A steward opens this door to reload a printer, several times a day and without tools. It closes an opening of 222 x 230 mm in a flat, painted ABS panel on a robot's back, lying against the panel's outer face. Take the opening's centre as datum, seen from behind.

Two bought offset hinges have their pin 125 mm to the left. Their leaves lie on the door's outside and take M4 screws from within, 100 mm to the left, at 58 and 82 mm above and below. A quarter-turn lock sits 88 mm to the right; its barrel is 19 mm across with two flats 16 mm apart. Room on the panel: 290 mm wide, and 125 mm or more above and below.

The space behind holds a 300 W printer, whose warm air must get out. It is used indoors, and 300 are needed each year.

Opening and panel are both flat, so the door can be a flat plate, and 3 mm ABS sheet, laser cut and painted, matches the panel. A moulded door would need a tool and gain nothing here.

At 242 x 250 mm it laps the opening by 10 mm all round. The panel is then its stop, and the edge hides the gap. The corners have a 10 mm radius.

Twelve slots of 43 x 4 mm, in two columns, let the warm air out through about 20 cm2. They sit around 70 mm above the middle, since warm air rises, and between the hinge screws and the lock. At 4 mm they keep fingers out.

The lock's hole copies its barrel with 0.2 mm of play, flats included, so turning the knob cannot spin the lock in the door. Four 4.5 mm holes take the hinge screws.

The model, in FreeCAD:

```python
"""Door."""

import FreeCAD as App
import Part
from FreeCAD import Vector

DOOR = (242, 250)
DOOR_T = 3
DOOR_CORNER = 10
HINGE_X, HINGE_PITCH, HINGE_HOLES, HINGE_LEAVES = 125, 140, 24, (11, -25)
LOCK_X = -88
LOCK_D = 19
LOCK_FLATS = 16
VENT = (43, 4)
VENT_PITCH = (48, 8)
VENT_COUNT = (2, 6)
DOOR_VENT_Y = 70
CLEAR = {3: 3.4, 4: 4.5, 5: 5.5, 6: 6.6, 8: 9}


def double_d(d, flats):
    """The lock's barrel: a cylinder with two flats."""
    barrel = Part.makeCylinder(d / 2, DOOR_T)
    return barrel.common(Part.makeBox(flats, 2 * d, DOOR_T, Vector(-flats / 2, -d, 0)))


def vent_slot(x, y):
    length, width = VENT
    r = width / 2
    s = length / 2 - r
    outline = Part.Wire([
        Part.LineSegment(Vector(x - s, y - r, 0), Vector(x + s, y - r, 0)).toShape(),
        Part.Arc(Vector(x + s, y - r, 0), Vector(x + s + r, y, 0), Vector(x + s, y + r, 0)).toShape(),
        Part.LineSegment(Vector(x + s, y + r, 0), Vector(x - s, y + r, 0)).toShape(),
        Part.Arc(Vector(x - s, y + r, 0), Vector(x - s - r, y, 0), Vector(x - s, y - r, 0)).toShape(),
    ])
    return Part.Face(outline).extrude(Vector(0, 0, DOOR_T))


def vent_slots():
    return [
        vent_slot(
            (i - (VENT_COUNT[0] - 1) / 2) * VENT_PITCH[0],
            DOOR_VENT_Y + (j - (VENT_COUNT[1] - 1) / 2) * VENT_PITCH[1],
        )
        for i in range(VENT_COUNT[0])
        for j in range(VENT_COUNT[1])
    ]


door = Part.makeBox(DOOR[0], DOOR[1], DOOR_T, Vector(-DOOR[0] / 2, -DOOR[1] / 2, 0))
corners = [e for e in door.Edges if e.BoundBox.ZLength > DOOR_T / 2]
door = door.makeFillet(DOOR_CORNER, corners)

cutters = vent_slots()
cutters.append(double_d(LOCK_D + 0.2, LOCK_FLATS + 0.2).translated(Vector(-LOCK_X, 0, 0)))
for y in (-HINGE_PITCH / 2, HINGE_PITCH / 2):
    for dy in (-HINGE_HOLES / 2, HINGE_HOLES / 2):
        cutters.append(Part.makeCylinder(CLEAR[4] / 2, DOOR_T, Vector(-HINGE_X - HINGE_LEAVES[1], y + dy, 0)))

result = door.cut(cutters)
Part.show(result)
```
